A service port lets a key reach a coupling's clamp screw inside an actuator. This part closes the port. Datum: the outer face of the sheet cover.

- It screws into a steel ring with an M30 × 1.5 thread, 6 mm thick, whose face is 1.75 mm below the datum.
- The cover's hole is 34 mm. A rubber washer, 30 × 44 × 1 mm, lies on the cover round it.
- It must open by hand and not shake loose in weeks of vibration.
- A chain keeps it from being lost. The chain's lug is 0.6 mm thick with a 6.4 mm hole and must swivel under an M4 screw.
- Inside, a spinning coupling begins about 50 mm below the datum.
- 30 a year.

This is a small threaded knob, turned in one piece. Brass C360 cuts cleanly and does not seize in a steel thread; chrome keeps it bright in the hand.

The head is 48 mm in diameter, wide enough to grip and to cover the 44 mm washer. Screwed tight, its seat lies 0.85 mm above the cover, so the 1 mm washer is squeezed by 0.15 mm. That spring load keeps the thread from shaking loose.

A smooth rim would miss the need to open by hand. The squeezed rubber drags with about 3 N m (300 N, friction 0.5, 20 mm radius), but an oily hand that grips smooth chrome with 100 N turns it with only about 0.5 N m, at a friction of 0.1. So the rim has a straight knurl, 1 mm in pitch, 7 mm wide and 0.4 mm deep. Skin pressed into it pushes on flanks at 45°, which hold 1.2 times the force on them at the same friction. With two thirds of the grip on the flanks, the hand turns the cap with about 3.9 N m (67 N × 1.2 × 48 mm).

The neck reaches 12 mm below the datum, through the ring and far short of the coupling. Under the head it is relieved to 27.6 mm, so the thread's run-out cannot stop the cap before it seats. About 5.6 mm of thread engages.

On top, a 6 mm boss stands 1 mm high. The chain's 0.6 mm lug turns freely on it while the M4 screw is tight. A shallow ring groove surrounds the boss.

With the cap off, a finger fits through the ring's 28 mm bore and reaches the coupling 50 mm down, and a plain cap would not warn of it. So its top bears the words LOCK OFF DRIVE FIRST, engraved 3 mm high and 0.3 mm deep just inside the groove. The drive must be locked off before the port is opened.

The model, in FreeCAD:

```python
"""Port cap."""

import FreeCAD as App
import Part
from FreeCAD import Vector
import math

LEAD_IN = 1
PORT_THREAD = 30
CAP_D, CAP_T, CAP_RECESS_D, CAP_RECESS_T, CAP_NECK_L = 48, 11, 36, 1, 12
SWIVEL_D, SWIVEL_H = 6, 1  # the chain's lug turns freely on this boss of the cap
CAP_SEAT = 0.85
CAP_RELIEF = 3
CAP_THREAD_END = CAP_SEAT - CAP_RELIEF
RELIEF_D = PORT_THREAD - 2.4
RIM_CHAMFER, RIM_FILLET = 0.5, 2
TAP_D, TAP_DRILL, TAP_PITCH, TAP_DEPTH = 4, 3.3, 0.7, 8
CAP_GROOVE = 2
KNURLS, KNURL_DEPTH, KNURL_Z, KNURL_W = 150, 0.4, 1.7, 7  # 1 mm in pitch: an oily hand would slip on a smooth rim
WARNING, LETTER_H, LETTER_DEPTH, LETTER_R, LETTER_ANGLE = "LOCK OFF DRIVE FIRST", 3, 0.3, 14, 15  # reads clockwise, inside the groove

# Letter outlines (DejaVu Sans), the outer contour first. Each contour is a start point and its steps:
# a tuple ends a straight line, a list is a smooth curve of alternating control points and points on it.
FONT_UNITS = 6400
GLYPHS = {
    "L": [[(628, 4666), (1259, 4666), (1259, 531), (3531, 531), (3531, 0), (628, 0), (628, 4666)]],
    "O": [[(2522, 4750),
           [(3503, 4750), (4090, 4092), (4678, 3434), (4678, 2328), (4678, 1225), (4090, 567), (3503, -91), (2522, -91),
            (1538, -91), (948, 565), (359, 1222), (359, 2328), (359, 3434), (948, 4092), (1538, 4750), (2522, 4750)]],
          [(2522, 4238),
           [(1834, 4238), (1429, 3725), (1025, 3213), (1025, 2328), (1025, 1447), (1429, 934), (1834, 422), (2522, 422),
            (3209, 422), (3611, 934), (4013, 1447), (4013, 2328), (4013, 3213), (3611, 3725), (3209, 4238), (2522, 4238)]]],
    "C": [[(4122, 4306), (4122, 3641),
           [(3803, 3938), (3442, 4084), (3081, 4231), (2675, 4231), (1875, 4231), (1450, 3742), (1025, 3253), (1025, 2328),
            (1025, 1406), (1450, 917), (1875, 428), (2675, 428), (3081, 428), (3442, 575), (3803, 722), (4122, 1019)],
           (4122, 359),
           [(3791, 134), (3420, 21), (3050, -91), (2638, -91), (1578, -91), (968, 557), (359, 1206), (359, 2328),
            (359, 3453), (968, 4101), (1578, 4750), (2638, 4750), (3056, 4750), (3426, 4639), (3797, 4528), (4122, 4306)]]],
    "K": [[(628, 4666), (1259, 4666), (1259, 2694), (3353, 4666), (4166, 4666), (1850, 2491), (4331, 0), (3500, 0),
           (1259, 2247), (1259, 0), (628, 0), (628, 4666)]],
    "F": [[(628, 4666), (3309, 4666), (3309, 4134), (1259, 4134), (1259, 2759), (3109, 2759), (3109, 2228), (1259, 2228),
           (1259, 0), (628, 0), (628, 4666)]],
    "D": [[(628, 4666), (1925, 4666),
           [(3281, 4666), (3915, 4102), (4550, 3538), (4550, 2338), (4550, 1131), (3912, 565), (3275, 0), (1925, 0)],
           (628, 0), (628, 4666)],
          [(1259, 4147), (1259, 519), (2022, 519),
           [(2988, 519), (3436, 956), (3884, 1394), (3884, 2338), (3884, 3275), (3436, 3711), (2988, 4147), (2022, 4147)],
           (1259, 4147)]],
    "R": [[(2841, 2188),
           [(3044, 2119), (3236, 1894), (3428, 1669), (3622, 1275)],
           (4263, 0), (3584, 0), (2988, 1197),
           [(2756, 1666), (2539, 1819), (2322, 1972), (1947, 1972)],
           (1259, 1972), (1259, 0), (628, 0), (628, 4666), (2053, 4666),
           [(2853, 4666), (3247, 4331), (3641, 3997), (3641, 3322), (3641, 2881), (3436, 2590), (3231, 2300), (2841, 2188)]],
          [(1259, 4147), (1259, 2491), (2053, 2491),
           [(2509, 2491), (2742, 2702), (2975, 2913), (2975, 3322), (2975, 3731), (2742, 3939), (2509, 4147), (2053, 4147)],
           (1259, 4147)]],
    "I": [[(628, 4666), (1259, 4666), (1259, 0), (628, 0), (628, 4666)]],
    "V": [[(1831, 0), (50, 4666), (709, 4666), (2188, 738), (3669, 4666), (4325, 4666), (2547, 0), (1831, 0)]],
    "E": [[(628, 4666), (3578, 4666), (3578, 4134), (1259, 4134), (1259, 2753), (3481, 2753), (3481, 2222), (1259, 2222),
           (1259, 531), (3634, 531), (3634, 0), (628, 0), (628, 4666)]],
    "S": [[(3425, 4513), (3425, 3897),
           [(3066, 4069), (2747, 4153), (2428, 4238), (2131, 4238), (1616, 4238), (1336, 4038), (1056, 3838), (1056, 3469),
            (1056, 3159), (1242, 3001), (1428, 2844), (1947, 2747)],
           (2328, 2669),
           [(3034, 2534), (3370, 2195), (3706, 1856), (3706, 1288), (3706, 609), (3251, 259), (2797, -91), (1919, -91),
            (1588, -91), (1214, -16), (841, 59), (441, 206)],
           (441, 856),
           [(825, 641), (1194, 531), (1563, 422), (1919, 422), (2459, 422), (2753, 634), (3047, 847), (3047, 1241),
            (3047, 1584), (2836, 1778), (2625, 1972), (2144, 2069)],
           (1759, 2144),
           [(1053, 2284), (737, 2584), (422, 2884), (422, 3419), (422, 4038), (858, 4394), (1294, 4750), (2059, 4750),
            (2388, 4750), (2728, 4690), (3069, 4631), (3425, 4513)]]],
    "T": [[(-19, 4666), (3928, 4666), (3928, 4134), (2272, 4134), (2272, 0), (1638, 0), (1638, 4134), (-19, 4134),
           (-19, 4666)]],
}


def smooth_curve(points):
    """One quadratic spline through a chain of arcs; the knots are spaced to keep it smooth at the joints."""
    knots = [0.0, 1.0]
    for i in range(2, len(points) - 1, 2):
        ratio = (points[i + 1] - points[i]).Length / (points[i] - points[i - 1]).Length
        knots.append(knots[-1] + (knots[-1] - knots[-2]) * ratio)
    poles = [points[0]] + points[1::2] + [points[-1]]
    mults = [3] + [1] * (len(knots) - 2) + [3]
    curve = Part.BSplineCurve()
    curve.buildFromPolesMultsKnots(poles, mults, knots, False, 2)
    return curve.toShape()


def letter_solid(letter, size, height):
    """A letter centred on the origin, standing on the XY plane."""
    contours = GLYPHS[letter]
    flat = []
    for step in contours[0]:
        flat.extend(step if isinstance(step, list) else [step])
    xs, ys = [p[0] for p in flat], [p[1] for p in flat]
    cx, cy = (min(xs) + max(xs)) / 2, (min(ys) + max(ys)) / 2
    scale = size / FONT_UNITS

    def place(p):
        return Vector((p[0] - cx) * scale, (p[1] - cy) * scale, 0)

    solids = []
    for contour in contours:
        at = place(contour[0])
        edges = []
        for step in contour[1:]:
            if isinstance(step, list):
                points = [at] + [place(p) for p in step]
                edges.append(smooth_curve(points))
                at = points[-1]
            else:
                end = place(step)
                edges.append(Part.LineSegment(at, end).toShape())
                at = end
        solids.append(Part.Face(Part.Wire(edges)).extrude(Vector(0, 0, height)))
    return solids[0].cut(solids[1]) if len(solids) > 1 else solids[0]


# Round body
r_thread, r_cap = PORT_THREAD / 2, CAP_D / 2
lower = Part.makePolygon([
    Vector(0, 0, CAP_T + SWIVEL_H),
    Vector(0, 0, -CAP_NECK_L),
    Vector(r_thread - LEAD_IN, 0, -CAP_NECK_L),
    Vector(r_thread, 0, -CAP_NECK_L + LEAD_IN),
    Vector(r_thread, 0, CAP_THREAD_END),
    Vector(RELIEF_D / 2, 0, CAP_THREAD_END),
    Vector(RELIEF_D / 2, 0, CAP_SEAT),
    Vector(r_cap - RIM_CHAMFER, 0, CAP_SEAT),
    Vector(r_cap, 0, CAP_SEAT + RIM_CHAMFER),
    Vector(r_cap, 0, CAP_T - RIM_FILLET),
])
bend = RIM_FILLET * math.sqrt(0.5)
rim = Part.Arc(
    Vector(r_cap, 0, CAP_T - RIM_FILLET),
    Vector(r_cap - RIM_FILLET + bend, 0, CAP_T - RIM_FILLET + bend),
    Vector(r_cap - RIM_FILLET, 0, CAP_T),
).toShape()
upper = Part.makePolygon([
    Vector(r_cap - RIM_FILLET, 0, CAP_T),
    Vector(SWIVEL_D / 2, 0, CAP_T),
    Vector(SWIVEL_D / 2, 0, CAP_T + SWIVEL_H),
    Vector(0, 0, CAP_T + SWIVEL_H),
])
profile = Part.Face(Part.Wire(lower.Edges + [rim] + upper.Edges))
cap = profile.revolve(Vector(0, 0, 0), Vector(0, 0, 1), 360)

# Groove
groove_base = Vector(0, 0, CAP_T - CAP_RECESS_T)
groove = Part.makeCylinder(CAP_RECESS_D / 2, 2 * CAP_RECESS_T, groove_base).cut(
    Part.makeCylinder(CAP_RECESS_D / 2 - CAP_GROOVE, 2 * CAP_RECESS_T, groove_base))
cap = cap.cut(groove)

# Knurls
knurl = Part.Face(Part.makePolygon([
    Vector(r_cap + KNURL_DEPTH, 0, KNURL_Z),
    Vector(r_cap, KNURL_DEPTH, KNURL_Z),
    Vector(r_cap - KNURL_DEPTH, 0, KNURL_Z),
    Vector(r_cap, -KNURL_DEPTH, KNURL_Z),
    Vector(r_cap + KNURL_DEPTH, 0, KNURL_Z),
])).extrude(Vector(0, 0, KNURL_W))
cap = cap.cut([knurl.rotated(Vector(0, 0, 0), Vector(0, 0, 1), 360 / KNURLS * i) for i in range(KNURLS)])

# Warning
letters = []
for k, letter in enumerate(WARNING):
    if letter != " ":
        solid = letter_solid(letter, LETTER_H / 0.72, 2 * LETTER_DEPTH)  # a capital is 0.72 of the font's size
        solid.translate(Vector(0, LETTER_R, CAP_T - LETTER_DEPTH))
        solid.rotate(Vector(0, 0, 0), Vector(0, 0, 1), LETTER_ANGLE * ((len(WARNING) - 1) / 2 - k))
        letters.append(solid)
cap = cap.cut(letters)

# Tapped hole for the chain
top = CAP_T + SWIVEL_H
drill_depth = TAP_DEPTH + 3 * TAP_PITCH
cap = cap.cut(Part.makeCylinder(TAP_D / 2, TAP_DEPTH, Vector(0, 0, top - TAP_DEPTH)))
cap = cap.cut(Part.makeCylinder(TAP_DRILL / 2, drill_depth, Vector(0, 0, top - drill_depth)))

result = cap
Part.show(result)
```
